A depth camera is pushed into a door from outside and has to be held from behind, with its foam seal evenly pressed.

1. The camera's body is 52 wide, 48 high and 38 deep behind its bezel. The hole in the door is 0.5 larger.
2. The door is 2 mm sheet. The seal under the bezel is 3 mm thick when free, and should end at 2.
3. The camera's back has two M4 threads, 10 deep, 15 to either side of its middle.
4. Its cable leaves from one of the 48 mm high sides, 25 behind the bezel, and must stay free.
5. Above the camera there are 40 mm from its middle to a fold in the door.
6. The door is swung by hand, and the screws must not need a set torque to seal well.

Four go into each vehicle: 240 a year.

Screw torque shouldn't set the squeeze, so a length does. I use a stirrup: a plate screwed tight to the camera's back, with two legs that stand on the inside of the door. When the plate touches the camera, the seal is at 2 mm.

From the camera's back to the door's inner face is 38 − 2 − 2 = 34 mm, and the plate adds 2, so the legs are 36 long overall. Two bends in 2 mm S235 set that, which a press brake repeats well enough for foam.

The legs go above and below the body, where the cable doesn't leave. They are 54 apart inside, clear of the 48.5 hole, so they land on sheet. At 29 from the middle they stay well inside the door's fold. The width is 44, and two 4.5 holes pass the M4 screws.

The part in build123d (millimetres):

```python
"""Camera clamp. z = 0 is the plate's rear face, 40 behind the bezel; the legs point to -z, toward the door."""

from build123d import *

SHEET, BEND_R = 2, 2
CAMERA_BOX, CAMERA_DEPTH, CAMERA_SCREWS = (52, 48), 38, [(-15, 0), (15, 0)]
GASKET = 2
CLEAR = {3: 3.4, 4: 4.5, 5: 5.5, 6: 6.6, 8: 9, 10: 11, 12: 13.5}  # ISO 273 medium
CUT = Mode.SUBTRACT


def pad(points, depth, plane=Plane.XY, radius=0, mode=Mode.ADD):
    """A polygon, extruded along the plane's normal."""
    with BuildSketch(plane) as sketch:
        Polygon(*points, align=None)
        if radius:
            fillet(sketch.vertices(), radius)
    extrude(sketch.sketch, amount=depth, dir=plane.z_dir, mode=mode)


def slab(size, radius, depth, at=((0, 0),), plane=Plane.XY, mode=Mode.ADD):
    """Rounded rectangles, extruded."""
    with BuildSketch(plane) as sketch:
        with Locations(*at):
            RectangleRounded(*size, radius) if radius else Rectangle(*size)
    extrude(sketch.sketch, amount=depth, dir=plane.z_dir, mode=mode)


def rod(d, start, end, at=((0, 0),), plane=Plane.XY, mode=Mode.ADD):
    """Cylinders between two heights above the plane."""
    with BuildSketch(plane.offset(start)) as sketch:
        with Locations(*at):
            Circle(d / 2)
    extrude(sketch.sketch, amount=end - start, dir=plane.z_dir, mode=mode)


def bore(d, start, end, at=((0, 0),), plane=Plane.XY):
    rod(d, start, end, at, plane, CUT)


def bend(edge, length, angle=90, t=SHEET, r=BEND_R):
    """A bend at the x axis of a plane on the sheet's outer face, running on along its y. Gives the plane of the next flat."""
    axis = Axis(edge.from_local_coords((0, 0, -t - r)), -edge.x_dir)
    with BuildSketch(Plane(edge.origin, x_dir=edge.x_dir, z_dir=edge.y_dir)) as sketch:
        Rectangle(length, t, align=(Align.CENTER, Align.MIN))
    revolve(sketch.sketch, axis, angle)
    return Plane(edge.location * Pos(0, 0, -t - r) * Rot(-angle, 0, 0) * Pos(0, 0, t + r))


def flange(edge, root, tip, reach, t=SHEET):
    """The flat after a bend, root wide where it starts and tip wide where it ends."""
    pad([(-root / 2, 0), (root / 2, 0), (tip / 2, reach), (-tip / 2, reach)], -t, edge)
    return Plane(edge.from_local_coords((0, reach, 0)), x_dir=edge.x_dir, z_dir=edge.z_dir)


width = 44
box = CAMERA_BOX[1]
depth = CAMERA_DEPTH
screws = CAMERA_SCREWS

flat = box / 2 + 1
with BuildPart() as clamp:
    slab((width, 2 * flat), 0, -SHEET)
    for s in (-1, 1):
        flange(bend(Plane((0, s * flat, 0), x_dir=(s, 0, 0), z_dir=(0, 0, 1)), width), width, width, depth - GASKET - SHEET - BEND_R)
    bore(CLEAR[4], 0, -SHEET, screws)

result = clamp.part
```
